A toy dog's tail will be grabbed and pulled with 90 N in any direction, and must neither come off nor hurt. This part is the outer body of the tail, which surrounds a PP core: a blade 2.4 mm thick with three 2.4 mm holes near the far end, on a 5 mm square peg that is screwed into the back. The tail's foot rests on a flat of the back that slopes 23 degrees, and from the middle of that flat it may reach 55 mm backward and 40 mm up. It is handled indoors by children from three years, and 100,000 are made a year.

A stiff tail pulled sideways would lever on its root. TPE lets it bend toward the pull, so the root sees mostly tension. It is injection moulded over the core, which leaves no seam to pick at and no glue to fail.

The section is round, about 10 mm at the foot and 8.5 mm at the thinnest place. There the pull averages 90 N/57 mm² = 1.6 MPa over the whole section, but PP is far stiffer than TPE, so the core's blade, 3.3 mm by 2.4 mm there, takes nearly all of it: 90 N/7.9 mm² = 11 MPa, against a yield stress of about 30 MPa. The TPE flows through the core's three holes and locks itself to the blade, so the grip does not rest on adhesion alone.

The tail runs back, then curls up to a 13 mm thick bend and a rounded tip. It ends about 46 mm behind the middle of its seat. The foot is cut flat at 23 degrees to close on the back.

The model, in build123d:

```python
"""Tail. Soft and seamless: it bends toward a pull, so that its root takes little but tension.

x points forward and z up; the middle of the back's flat lies at (-42, 0, 22.5).
"""

import functools
import math
from bisect import bisect
from itertools import accumulate
from build123d import *

DRAFT = 0.6
PILOT = 1.85
LEG_PILOT = 1.6
TAIL = [(-35, 18.2, 10), (-42, 24.5, 10), (-52, 27, 8.5), (-64, 26.5, 9), (-75.5, 29.7, 11.5), (-81.3, 38.5, 13), (-80.3, 46.5, 12), (-77.3, 53, 10)]
TAIL_X, TAIL_SEAT, TAIL_SLOPE, TAIL_PEG, TAIL_FLOOR, TAIL_PILOT = -42, 22.5, 23, 5, 19.8, 7
TAIL_BLADE, TAIL_SKIN = 2.4, 2.6
Y = Vector(0, 1, 0)
Z = Vector(0, 0, 1)


def sin(degrees):
    return math.sin(math.radians(degrees))


def cos(degrees):
    return math.cos(math.radians(degrees))


def tan(degrees):
    return math.tan(math.radians(degrees))


def dome(share, full):
    """1 in the middle, 0 at the rim; full is 2 for an ellipse and more for a fuller curve."""
    return max(1 - abs(share) ** full, 0) ** (1 / full)


def spaced(fine, count, apart=math.dist):
    """That many rows of numbers, evenly spaced along a finely given run of them."""
    run = [0, *accumulate(apart(a, b) for a, b in zip(fine, fine[1:]))]
    spots = [(min(bisect(run, s := run[-1] * k / (count - 1)), len(fine) - 1), s) for k in range(count)]
    return [tuple(a + (b - a) * (s - run[i - 1]) / (run[i] - run[i - 1]) for a, b in zip(fine[i - 1], fine[i])) for i, s in spots]


def faired(rows, steps=40):
    """A fine run of rows on a smooth curve through the given ones."""
    curves = [Edge.make_spline([(r[0], r[i]) for r in rows], parameters=[abs(r[0] - rows[0][0]) for r in rows]) for i in range(1, len(rows[0]))]
    shares = [(1 - cos(180 * k / (steps * len(rows)))) / 2 for k in range(steps * len(rows) + 1)]
    return [(rows[0][0] + (rows[-1][0] - rows[0][0]) * t, *(c.geom_adaptor().Value(t * abs(rows[-1][0] - rows[0][0])).Y() for c in curves)) for t in shares]


def lofted(rings, wall=0.0, past=False):
    """A solid through closed rings of points, each anticlockwise about the way to the next. With wall: that far inside. past: it then runs out through its first ring."""
    rings, count, last = [[Vector(p) for p in ring] for ring in rings], len(rings[0]), len(rings) - 1
    outward = lambda j, k: (rings[j][(k + 1) % count] - rings[j][k - 1]).cross(rings[min(j + 1, last)][k] - rings[max(j - 1, 0)][k]).normalized()
    lines = [[rings[j][k] - outward(j, k) * wall for k in range(count)] for j in range(last + 1)]
    for j in (0, last):
        axis = (rings[j][count // 4] - rings[j][-count // 4]).cross(rings[j][count // 2] - rings[j][0]).normalized()
        level = rings[0][0].dot(axis) - abs(wall) if past and not j else sum(p.dot(axis) for p in lines[j]) / count
        lines[j] = [p + axis * (level - p.dot(axis)) for p in lines[j]]
    return Solid.make_loft([Wire([Edge.make_spline(line, periodic=True, parameters=list(range(count + 1)))]) for line in lines])


def oval(x0, x1, below, above, full, count=32):
    """Points round a section from x0 to x1 that is widest at y = 0, anticlockwise from its lowest point."""
    power = lambda v: math.copysign(abs(v) ** (2 / full), v)
    half = lambda y: spaced([((x0 + x1) / 2 + (x1 - x0) / 2 * power(cos(a)) * math.copysign(1, y), y * power(sin(a))) for a in range(181)], count // 2 + 1)[:-1]
    points = half(above) + half(-below)
    return points[-count // 4:] + points[:-count // 4]


def limb(rows, ends, full, rings):
    """Rings along z through rows (z, x0, x1, below, above). ends: (depth, fullness) of the rounding at the first and the last row, or None for a square end."""
    fine = []
    for z, x0, x1, below, above in faired(rows):
        size = math.prod(dome(max(1 - abs(z - row[0]) / end[0], 0), end[1]) for row, end in zip((rows[0], rows[-1]), ends) if end)
        middle, half = (x0 + x1) / 2, (x1 - x0) / 2 * size
        if size > 0.14:
            fine.append((z, middle - half, middle + half, below * size, above * size))
    apart = lambda a, b: math.hypot(a[0] - b[0], sum(abs(u - v) for u, v in zip(a[1:], b[1:])) / 4)
    return [[(x, y, z) for x, y in oval(*sizes, full)] for z, *sizes in sorted(spaced(fine, rings, apart))]


def pin(at, way, d, length, draft=0.0):
    """A round pin or hole from at, which narrows along the way by its draft."""
    plane = Plane(Location(Plane(Vector(at), z_dir=Vector(way))) * Rot(0, 0, 130))
    return Solid.make_cone(d / 2, d / 2 - length * tan(draft), length, plane) if draft else Solid.make_cylinder(d / 2, length, plane)


def pilot(at, way, d, depth):
    """A cored hole with a lead-in; a screw's has draft."""
    floor = d / 2 - depth * tan(DRAFT) * (d in (PILOT, LEG_PILOT))
    with BuildPart() as hole:
        with BuildSketch(Plane.XZ):
            Polygon((0, 0), (d / 2 + 0.3, 0), (d / 2, 0.3), (floor, depth), (0, depth), align=None)
        revolve(axis=Axis.Z)
    return hole.part.moved(Location(Plane(Vector(at), z_dir=Vector(way))))


def box(xs, ys, zs):
    return Solid.make_box(*(abs(b - a) for a, b in (xs, ys, zs)), Plane((min(xs), min(ys), min(zs))))


def bar(*eyes):
    """A flat outline that joins circles (x, y, r) one after another."""
    with BuildSketch() as outline:
        for (ax, ay, ar), (bx, by, br) in zip(eyes, eyes[1:]):
            way, open_by = math.degrees(math.atan2(by - ay, bx - ax)), math.degrees(math.acos((ar - br) / math.hypot(bx - ax, by - ay)))
            rim = lambda x, y, r, angle: (x + r * cos(way + angle), y + r * sin(way + angle))
            with BuildLine():
                ThreePointArc(rim(ax, ay, ar, open_by), rim(ax, ay, ar, 180), rim(ax, ay, ar, -open_by))
                Line(rim(ax, ay, ar, -open_by), rim(bx, by, br, -open_by))
                ThreePointArc(rim(bx, by, br, -open_by), rim(bx, by, br, 0), rim(bx, by, br, open_by))
                Line(rim(bx, by, br, open_by), rim(ax, ay, ar, open_by))
            make_face()
    return outline.sketch


@functools.cache
def tail():
    path = Edge.make_spline([(x, 0, z) for x, z, _ in TAIL])
    along = [0, *accumulate(math.dist(a[:2], b[:2]) for a, b in zip(TAIL, TAIL[1:]))]
    rings = limb([(s, -d / 2, d / 2, d / 2, d / 2) for s, (_, _, d) in zip(along, TAIL)], (None, (6, 2)), 2, 32)
    frames = [Plane(path @ (ring[0][2] / along[-1]), x_dir=Y, z_dir=path % (ring[0][2] / along[-1])) for ring in rings]
    return lofted([[frame.from_local_coords((y, -x, 0)) for x, y, _ in ring] for frame, ring in zip(frames, rings)])


TAIL_BASE = Pos(TAIL_X, 0, TAIL_SEAT) * Rot(0, -TAIL_SLOPE, 0)


@functools.cache
def make_tail_core():
    """A limber blade that keys the soft tail, on a peg that takes the screw."""
    half = TAIL_PEG / 2
    with BuildPart() as core:
        with BuildSketch(Plane.XZ):
            add(bar(*((x, z, d / 2 - TAIL_SKIN) for x, z, d in TAIL[1:-1])))
            with Locations(*((x, z) for x, z, _ in TAIL[4:-1])):
                Circle(1.2, mode=Mode.SUBTRACT)
        extrude(amount=TAIL_BLADE / 2, both=True)
        add([box((TAIL_X - half, TAIL_X + half), (-half, half), (TAIL_FLOOR, TAIL_FLOOR + 4.6)), pin((TAIL_X, 0, TAIL_FLOOR + 4), Z, TAIL_PEG - 0.8, TAIL_PILOT - 3.1)])
        add(pilot((TAIL_X, 0, TAIL_FLOOR), Z, PILOT, TAIL_PILOT), mode=Mode.SUBTRACT)
    return core.part


@functools.cache
def whole_tail():
    with BuildPart() as whole:
        add(tail())
        add(TAIL_BASE * box((-20, 20), (-20, 20), (0, -20)), mode=Mode.SUBTRACT)
    return whole.part


with BuildPart() as piece:
    add(whole_tail())
    add([make_tail_core(), pin((TAIL_X, 0, TAIL_FLOOR), Z, PILOT + 1, TAIL_PILOT + 0.3)], mode=Mode.SUBTRACT)

result = piece.part
```
